The emptying fan of a vacuum dock needs a housing. Zero is the top of the four posts it stands on; plan positions are from the fan's axis, x to the rear. Millimetres.

- Posts for 2.9 screws: (-35, ±36) and (25, ±44).
- Fan: 1.15 kg, 900 W, 108 across, from height 8 to 105. Below it sits in a rubber ring 42 across, above in one 119 across.
- Dust chamber: rests on the housing at height 110. Its four screws are on a 67 radius, at 45 degrees to x.
- A pipe, 32 across, passes upright at x 94.
- Mains lead of the fan: two cores of 2.2, coming from below at (0, 48).

About 25 litres a second leave the fan, some 30 K warmer than the room, and must get out below, mostly to the rear. Starting torque is 0.3 N m. The dock works unattended. We need 60,000 a year.

Warm air and a mains motor without supervision call for a flame-retardant plastic that stands heat; I take PP V0. A deep cup, parted at its rim, comes out of a simple injection mould.

The wall is 2.8 mm thick and the floor 2.2. At the top the bore is 119.6 mm, so the upper rubber ring fits with little play. A ring on the floor, 42 mm inside and 9 high, holds the lower one. The fan touches only rubber.

Twelve holes of 12 mm in the floor let the air out, seven on an inner arc and five on an outer one, all in the rear half or on its edge. Together they have 13.6 cm², so 25 l/s leave at 18 m/s on average. An 8 mm hole passes the mains lead.

Four ears at the rim carry bosses for the chamber's screws. They stay within 71 mm of the axis, clear of the pipe.

The part in CadQuery (millimetres):

```python
"""Motor casing. Drawn in the dock's place: the top of the posts is at z 128, and the fan's axis at x -10."""

import math
import cadquery as cq

WALL = 2.2
DRAFT = 0.6
SIDES = (1, -1)
BOSS = 6.2
PILOT = 2.3
CLEAR = 3.2
CHAMBER_Z = 238
TURBINE_X = -10
CASING_R = 62
CASING_Z = 128
CASING_SCREW_R = 67
CASING_FEET = ((-45, 36), (15, 44))


def polar(radius, angle, centre=(0, 0)):
    return centre[0] + radius * math.cos(math.radians(angle)), centre[1] + radius * math.sin(math.radians(angle))


def both(*spots):
    """Each spot on the right and on the left."""
    return [(x, side * y) for x, y in spots for side in SIDES]


def discs(diameter, spots, start, end, draft=DRAFT):
    """Discs drawn from level start to level end, narrowing by the draft."""
    return (
        cq.Workplane("XY", origin=(0, 0, start))
        .pushPoints(spots)
        .circle(diameter / 2)
        .extrude(end - start, taper=draft)
    )


def casing_screws():
    return [polar(CASING_SCREW_R, a, (TURBINE_X, 0)) for a in range(45, 360, 90)]


def casing_vents(centre):
    return [polar(49, a, centre) for a in range(-40, 41, 20)]


centre, floor = (TURBINE_X, 0), CASING_Z + WALL

# A screw ear: the tangents between a circle of 4 at the screw and one of 8 in the wall
screw, root = (CASING_SCREW_R, 0), (CASING_R - 4, 0)
spread = math.degrees(math.acos((8 - 4) / math.dist(screw, root)))
ear = (
    cq.Workplane("XY", origin=(TURBINE_X, 0, CHAMBER_Z - WALL))
    .moveTo(*polar(8, spread, root))
    .lineTo(*polar(4, spread, screw))
    .threePointArc(polar(4, 0, screw), polar(4, -spread, screw))
    .lineTo(*polar(8, -spread, root))
    .close()
    .extrude(WALL)
)

part = discs(2 * CASING_R + 1.2, [centre], CHAMBER_Z, CASING_Z)
for a in range(45, 360, 90):
    part = part.union(ear.rotate((TURBINE_X, 0, 0), (TURBINE_X, 0, 1), a))
part = (
    part.union(discs(BOSS + 0.2, casing_screws(), CHAMBER_Z - WALL, CHAMBER_Z - 10))
    .cut(discs(2 * (CASING_R - WALL), [centre], CHAMBER_Z, floor))
    .cut(discs(PILOT, casing_screws(), CHAMBER_Z, CHAMBER_Z - 8.6, 0.55))
)

ring = discs(46, [centre], floor, floor + 9).cut(discs(42, [centre], floor, floor + 9, -DRAFT))
part = part.union(ring)

vents = [polar(33, a, centre) for a in range(-90, 91, 30)] + casing_vents(centre)
part = (
    part.cut(discs(12, vents, CASING_Z, floor, 0))
    .cut(discs(CLEAR, both(*CASING_FEET), CASING_Z, floor, 0))
    .cut(discs(8, [polar(48, 90, centre)], CASING_Z, floor, 0))
)

result = part
```
